Each rotor of a small camera drone needs outward protection that a user fits and removes by hand, 400,000 a year, and that takes 4 N at its edge from the side, above or below without touching the blades. From the motor's axis at floor level, x outward, it mounts on a round cup that widens from 10.8 mm at z 7 to 11.1 at z 16 and ends at z 20, with an arm behind it over the inward 60°; lugs of radius 6.5 stand at x above 1, 2.5 to 5.2 mm either side, at z 7 to 8.5 and 18 to 20, and heels of radius 6.25 at x -2 to -0.2, at z 7 to 10 and 18.4 to 20. The blades sweep a radius of 38.2 mm, with tips between z 31.8 and 33, and the protection may reach 55 mm from the axis and z 40.

The part must spring over the cup, yet hold a rim far from it, so it is one polycarbonate moulding: tough, and elastic enough for a clip.

The clip wraps 232° of the cup and opens by just over half a millimetre a side to pass. It fits between the lower and upper lugs, and rebates at its ends take the heels, so a push up or down on the rim can't tilt it off.

Three ribs, 2.2 mm wide and 3.8 mm deep, fan out to a rim of 45.3 mm radius. The rim's inner edge is 4.9 mm outside the blade tips. The ribs follow a dished face that starts low at the cup and brings the middle of the rim to z 33, level with the tips.

The middle rib takes most of a knock, so a web deepens its root to 5.1 mm. The blades set these depths. With ribs and rim 2.4 mm deep and a root of 3.7 mm, I estimate 2 N/mm at the rim for a push from the side and contact with the blade at about 4.5 N, if the clip sits without play. But the rim is well above the clip, so the push also tilts the guard up through the 0.1 mm of play at the lugs and heels. That takes about 1.2 of the 3.8 mm between the middle rib and the blade tips, so they would touch at about 3 N, short of the 4 N.

From below, such a guard would miss the 4 N too. The middle rib alone would give 0.5 N/mm there, and the rim's hold on the other two ribs would bring it to about 0.8. The blade tips pass 3.8 mm above the rib, which swings inward as it rises, so they would touch at about 2.4 N, when the rim has risen 3 mm, and sooner still where the clip's 0.1 mm of play at the lugs and heels lets the rim rise by up to 1 mm.

The ribs and rim are therefore 3.8 mm deep, with the extra depth on the underside, away from the blades. That makes them about three times as stiff, for about 0.7 g more on each guard. From the side, the 3 N becomes about 9 N. From below, the rim gives about 2.4 N/mm, and the play leaves 2 of the 3 mm, so contact comes at about 5 N. Both are above the 4 N with the play counted, and both have to be tested.

The part in CadQuery (millimetres):

```python
"""Guard."""

import math
import cadquery as cq

DRAFT = 0.8
CUP_R, CUP_Z, CUP_WAIST, CUP_TAPER = 5.55, (7, 20), 16, 0.16
LUG_Y = (2.5, 5.2)
LUG_Z = (8.5, 18)
HEEL_R, HEEL_X, HEEL_Z = 6.25, (-2, -0.2), (10, 18.4)  # heels under and over the ends of the guard's clip
GUARD_R = 45.3
GUARD_RIM = 2.2
GUARD_RIB = 2.2
GUARD_T = 3.8  # depth of the ribs and rim, which keeps them off the blades at 4 N from the side or below
GUARD_SPREAD, GUARD_RIB_Y, GUARD_HUB, GUARD_EDGE_R = 45.5, -1.6, 9.8, 0.45
DISH_Z, DISH_R, DISH_CROSS_R = 15.7, 65.5, 121
WEB_W, WEB_ROOT, WEB_SINK = 1.9, 1.6, 0.3
COLLAR_R, COLLAR_WRAP, COLLAR_Z, LIP_R, COLLAR_GRIP = 6.7, 116, (8.6, 20), 7.7, 0.03
FLARE_FROM, FLARE, ROOT_BLEND = 88, 0.35, 1.2  # the clip thickens toward its lips, and the ribs blend into it
SLOPE = math.tan(math.radians(DRAFT))


def block(x, y, z):
    """A box between the given pairs of coordinates."""
    (x0, x1), (y0, y1), (z0, z1) = sorted(x), sorted(y), sorted(z)
    return cq.Workplane().box(x1 - x0, y1 - y0, z1 - z0, centered=False).translate((x0, y0, z0))


def dish(high, low, root=0):
    """What lies between two copies of the guard's dished face, raised by high and low; the lower one sinks by root toward the hub."""
    reach = GUARD_R + 8
    rise = lambda x: DISH_Z + DISH_R - math.sqrt(DISH_R ** 2 - x ** 2)
    axis_z = DISH_Z + DISH_CROSS_R
    upper = [(x, rise(x) + high) for x in (-14, 20, reach)]
    lower = [(x, rise(x) + low - root * ((GUARD_R - x) / (GUARD_R - GUARD_HUB)) ** 2) for x in (-14, 20, reach)]
    return (
        cq.Workplane("XZ")
        .moveTo(*upper[0])
        .threePointArc(upper[1], upper[2])
        .lineTo(*lower[2])
        .threePointArc(lower[1], lower[0])
        .close()
        .revolve(90, (0, axis_z), (1, axis_z))
        .rotate((0, 0, axis_z), (1, 0, axis_z), -45)
    )


COLLAR_WAIST = DISH_Z - GUARD_T / 2


def make_guard():
    """Along +x from the motor's axis: a C-shaped clip, three ribs and the arc, all on one dished face."""
    spread = math.tan(math.radians(GUARD_SPREAD))
    side = lambda x, out: (x, GUARD_RIB_Y + spread * x + out * math.hypot(1, spread))

    apex = ((GUARD_RIB / 2 - side(0, -GUARD_RIB / 2)[1]) / spread, GUARD_RIB / 2)
    window_sketch = (
        cq.Sketch()
        .polygon([apex, (60, GUARD_RIB / 2), side(60, -GUARD_RIB / 2), apex])
        .circle(GUARD_R - GUARD_RIM, mode="i")
        .circle(GUARD_HUB, mode="s")
        .vertices(cq.selectors.BoxSelector((20, -1, -1), (60, 60, 1)))
        .fillet(2.4)
        .reset()
        .vertices(cq.selectors.BoxSelector((0, -1, -1), (11, 60, 1)))
        .fillet(1.5)
        .reset()
    )
    window = cq.Workplane().placeSketch(window_sketch).extrude(45)

    # the outer ribs' outer sides run out to the rim's circle
    start = side(0, GUARD_RIB / 2)[1]
    far_x = (math.sqrt(GUARD_R ** 2 * (1 + spread ** 2) - start ** 2) - spread * start) / (1 + spread ** 2)
    near, far = side(2, GUARD_RIB / 2), side(far_x, GUARD_RIB / 2)
    fan = (
        cq.Workplane()
        .moveTo(near[0], -near[1])
        .lineTo(far[0], -far[1])
        .threePointArc((GUARD_R, 0), far)
        .lineTo(*near)
        .close()
        .extrude(45)
        .edges("|Z")
        .edges(">X")
        .fillet(4.2)
        .cut(window)
        .cut(window.mirror("XZ"))
    )

    def clip(z):
        lean = abs(z - COLLAR_WAIST) * SLOPE
        wrap, tip = math.radians(COLLAR_WRAP), math.radians(COLLAR_WRAP - 2)
        ray = lambda r, a, back: (r * math.cos(a) + back * math.sin(a), r * math.sin(a) - back * math.cos(a))
        root, neck = ray(COLLAR_R - lean, math.radians(FLARE_FROM), 0), ray(COLLAR_R + FLARE - lean, wrap - (1.15 - lean) / COLLAR_R, 0)
        half = [root, neck, ray(LIP_R - lean, tip, 0.9 - lean), ray(LIP_R - lean, tip, lean - 0.2), ray(4, wrap, lean)]
        return (
            cq.Workplane("XY", origin=(0, 0, z))
            .polyline(half + [(x, -y) for x, y in half[::-1]])
            .threePointArc((COLLAR_R - lean, 0), root)
            .close()
            .val()
        )

    top, toe = (COLLAR_R - 0.15, DISH_Z + 0.3 + ROOT_BLEND), (COLLAR_R + ROOT_BLEND, DISH_Z + 0.15)
    near, far = side(2, GUARD_RIB / 2 - GUARD_EDGE_R - 0.1), side(12, GUARD_RIB / 2 - GUARD_EDGE_R - 0.1)
    blend = (
        cq.Workplane("XZ")
        .moveTo(*top)
        .lineTo(top[0], COLLAR_WAIST)
        .lineTo(toe[0], COLLAR_WAIST)
        .lineTo(*toe)
        .radiusArc(top, 1.5 * ROOT_BLEND)
        .close()
        .revolve(360, (0, 0), (0, 1))
        .intersect(
            cq.Workplane()
            .polyline([(near[0], -near[1]), (far[0], -far[1]), far, near])
            .close()
            .extrude(30)
        )
    )

    # the cup's heels lie in these, inside the ends of the clip
    low_z, high_z = (COLLAR_Z[0] - 1, HEEL_Z[0] + 0.1), (HEEL_Z[1] - 0.1, COLLAR_Z[1] + 1)
    rebates = (
        block((-8, HEEL_X[1] + 0.15), (-8, 8), low_z)
        .union(block((-8, HEEL_X[1] + 0.15), (-8, 8), high_z))
        .intersect(cq.Workplane().circle(HEEL_R + 0.05).extrude(30))
        .union(block((HEEL_X[0], HEEL_X[1] + 0.15), (-9, 9), low_z))  # the lower heels show in a notch
    )

    part = (
        fan.intersect(dish(0, -GUARD_T))
        .edges("not |Z")
        .filter(lambda e: e.Center().x > 2.5)
        .fillet(GUARD_EDGE_R)
    )
    web = dish(-GUARD_T / 2, WEB_SINK - GUARD_T, WEB_ROOT).intersect(
        block((2, GUARD_R - 6), (-WEB_W / 2, WEB_W / 2), (0, 45))
    )
    collar = cq.Solid.makeLoft([clip(z) for z in (COLLAR_Z[0], COLLAR_WAIST, COLLAR_Z[1])], True)
    part = part.union(web).union(cq.Workplane(obj=collar)).union(blend).cut(rebates)

    bore = lambda z: CUP_R - COLLAR_GRIP + (z - CUP_WAIST) * CUP_TAPER / (CUP_WAIST - CUP_Z[0])  # follows the cup's taper, and is sprung open by it
    part = part.cut(
        cq.Workplane("XZ")
        .polyline([(0, 5), (bore(5), 5), (bore(22), 22), (0, 22)])
        .close()
        .revolve(360, (0, 0), (0, 1))
    )
    for s in (-1, 1):  # notches for the cup's upper lugs
        part = part.cut(block((0.85, 8), (s * (LUG_Y[0] - 0.15), s * (LUG_Y[1] + 0.15)), (LUG_Z[1] - 0.1, 22)))
    return part


result = make_guard()
```
